When the robot falls, something in each servo has to slip before the gears break. This part does it, between a wheel and the pinion shaft in its middle.

The wheel has a round pocket, 10.7 mm across and 1.9 deep, with the end of the pinion over its middle. Twenty recesses, 0.17 deep and 0.7 wide at the wall, with 32° flanks, are spaced evenly round it. The shaft is 3.6 mm thick with two flats 2.8 apart.

It must carry 192 N mm, a stall on a full battery, without slipping, and let go between 220 and 315 N mm in either direction. Afterward it must catch again by itself. It runs in grease, friction 0.08 to 0.12. There are 17 in a robot and 30,000 robots a year.

Slipping both ways and catching again calls for sprung lobes in the wheel's recesses. Separate springs and balls would be tiny parts to fit into a pocket 1.9 mm deep, so ring, springs and lobes are one piece, 1.85 mm high.

Two 0.7 mm spokes join a hub to four curved arms, parted by a 0.8 mm slot. Each arm carries one lobe near its tip. It tapers from 0.72 mm at the spoke to 0.42 at the tip, which spreads the bending along it. The lobes stand 0.15 mm beyond the pocket's wall, and that is how far an arm bends to let go. At 255 N mm each lobe carries about 255 / 4 / 5.35 = 12 N. I estimate 730 MPa in the arms, still to be tested.

Moulding alone can't keep the ring within its range. It is true to about 0.5%, which is 0.0275 mm at a lobe's tip, 5.5 mm from the middle. That is 18% of the 0.15 mm bend, so a ring meant to let go at 255 N mm may do so at about 210, under the 220 it needs. So each clutch is slipped once each way before it is built in, and scrapped if it lets go outside 220 to 315 N mm. This is done in grease and in the clutch's own wheel, as an error in the pocket counts too, and ring and wheel then stay together. At 17 × 30,000 = 510,000 clutches a year, a machine turns them and reads the torque.

The steel is 42CrMo4, metal injection moulded and tempered to 48 HRC as a spring. The bore has two flats, 0.05 mm over the shaft's. The gate's scar lies in a small sink, so it can't touch the pinion's end.

The part in build123d (millimetres):

```python
"""Clutch ring."""

import math
from build123d import *

LEVELS = [(4.9, 6.4), (7.5, 10), (4.6, 7.1), (7.5, 10)]  # bottom and top of the servo's four gear wheels; the third has the pocket
RUNNING = 0.05
CLUTCH_R, CLUTCH_DEEP, CLUTCH_RECESSES, LOBE_HALF, LOBE_RISE, LOBE_FLANK = 5.35, 1.9, 20, 0.35, 0.11, 32
CLUTCH_HUB, CLUTCH_ARM, CLUTCH_SPOKE, CLUTCH_FILLET, CLUTCH_SLOT, CLUTCH_PRELOAD = 2.9, (0.72, 0.42), 0.7, 0.7, 0.8, 0.04  # an arm's thickness at its root and its tip
CLUTCH_SHAFT = 3.6
CLUTCH_FLATS = 2.8
CLUTCH_GATE = (0, -2.15)


def point(a, b, level, axis):
    return Vector(*{"z": (a, b, level), "x": (level, a, b), "y": (a, level, b)}[axis])


def box(a0, a1, b0, b1, r=0):
    return [(a0, b0, r), (a1, b0, r), (a1, b1, r), (a0, b1, r)]


def lengthwise(side):
    """The corners of an outline that is symmetric in its second coordinate."""
    return [*side, *((x, -y, r) for x, y, r in reversed(side))]


def bends_of(corners):
    """For each corner: its place, its radius, the ways in and out, and the angle that the outline turns by."""
    spots = [Vector(*c[:2]) for c in corners]
    for k, (spot, corner) in enumerate(zip(spots, corners)):
        into, out = (spot - spots[k - 1]).normalized(), (spots[(k + 1) % len(spots)] - spot).normalized()
        yield spot, corner[2] if len(corner) > 2 else 0, into, out, math.atan2(into.cross(out).Z, into.dot(out))


def inset(corners, by):
    bends = list(bends_of(corners))
    hand = math.copysign(1, sum(b[4] for b in bends))
    moved = []
    for spot, r, into, out, turn in bends:
        spot += Vector(0, 0, hand).cross(into + out) * (by / (1 + into.dot(out)))
        moved.append((spot.X, spot.Y, r and max(r - by * math.copysign(1, turn * hand), 0.2)))
    return moved


def outline(corners, level=0, axis="z"):
    """A sketch through corners (a, b, radius), square to an axis."""
    arcs = []
    for spot, r, into, out, turn in bends_of(corners):
        run, sag = r * math.tan(abs(turn) / 2), r / math.cos(turn / 2) - r
        spots = [spot - into * run, spot + (out - into).normalized() * sag, spot + out * run] if r else [spot]
        arcs.append([point(p.X, p.Y, level, axis) for p in spots])
    edges = []
    for arc, following in zip(arcs, arcs[1:] + arcs[:1]):
        if len(arc) == 3:
            edges.append(Edge.make_three_point_arc(*arc))
        if (following[0] - arc[-1]).length > 1e-6:
            edges.append(Edge.make_line(arc[-1], following[0]))
    return Face(Wire(edges))


def skin(sketches, ruled=False):
    return Solid.make_loft([s.outer_wire() for s in sketches], ruled)


def prism(corners, start, end, draft=0, axis="z"):
    """An outline at start, drawn along an axis to end, where draft has made it smaller."""
    if not draft:
        return Solid.extrude(outline(corners, start, axis), point(0, 0, end - start, axis))
    return skin([outline(corners, start, axis), outline(inset(corners, abs(end - start) * math.tan(math.radians(draft))), end, axis)], ruled=True)


def post(d, start, end, draft=0, axis="z"):
    """The same for a circle; 45 degrees of draft make a lead-in."""
    plane, high = Plane(point(0, 0, start, axis), z_dir=point(0, 0, end - start, axis)), abs(end - start)
    return Solid.make_cone(d / 2, d / 2 - high * math.tan(math.radians(draft)), high, plane) if draft else Solid.make_cylinder(d / 2, high, plane)


class Post(BasePartObject):
    def __init__(self, *sizes, mode=Mode.ADD, **more):
        super().__init__(post(*sizes, **more), mode=mode)


CUT = Mode.SUBTRACT


def flatted(d, flats, start, end, axis="z"):
    return (post(d, start, end, axis=axis) & prism(box(-d, d, -flats / 2, flats / 2), start, end, axis=axis)).solid()


CLUTCH_FLOOR = LEVELS[2][1] - CLUTCH_DEEP


def lobe(rise):
    """A tooth of the clutch, on +x, that reaches so far beyond the pocket's wall."""
    return outline(lengthwise([(CLUTCH_R + by, LOBE_HALF - by / math.tan(math.radians(LOBE_FLANK)), 0) for by in (rise, -0.3)]))


# Each clutch is slipped once each way, greased and in its own wheel, before it is built in, and must let go at 220 to 315 N mm
outside, half_pitch, (root, tip), top = CLUTCH_R - RUNNING, 180 / CLUTCH_RECESSES, CLUTCH_ARM, LEVELS[2][1] - 0.05
with BuildPart() as ring:
    with BuildSketch(Plane.XY.offset(CLUTCH_FLOOR)) as spring:
        Circle(outside)
        Ellipse(outside - tip, outside - root, mode=CUT)
        for start in (half_pitch, -half_pitch):
            with PolarLocations(CLUTCH_PRELOAD, 2, start):
                add(lobe(LOBE_RISE))
        Rectangle(3 * CLUTCH_R, CLUTCH_SLOT, mode=CUT)
        Circle(CLUTCH_HUB)
        Rectangle(CLUTCH_SPOKE, 2 * outside - root)
        fillet(spring.vertices().filter_by(lambda v: abs(abs(v.X) - CLUTCH_SPOKE / 2) < 0.01 and abs(v.Y) > CLUTCH_HUB / 2), CLUTCH_FILLET)
    extrude(amount=top - CLUTCH_FLOOR)
    add(flatted(CLUTCH_SHAFT + RUNNING, CLUTCH_FLATS + RUNNING, *LEVELS[2]), mode=CUT)
    with Locations(CLUTCH_GATE):  # sinks the gate's scar
        Post(1.1, top, top - 0.35, 10, mode=CUT)

result = ring.part
```
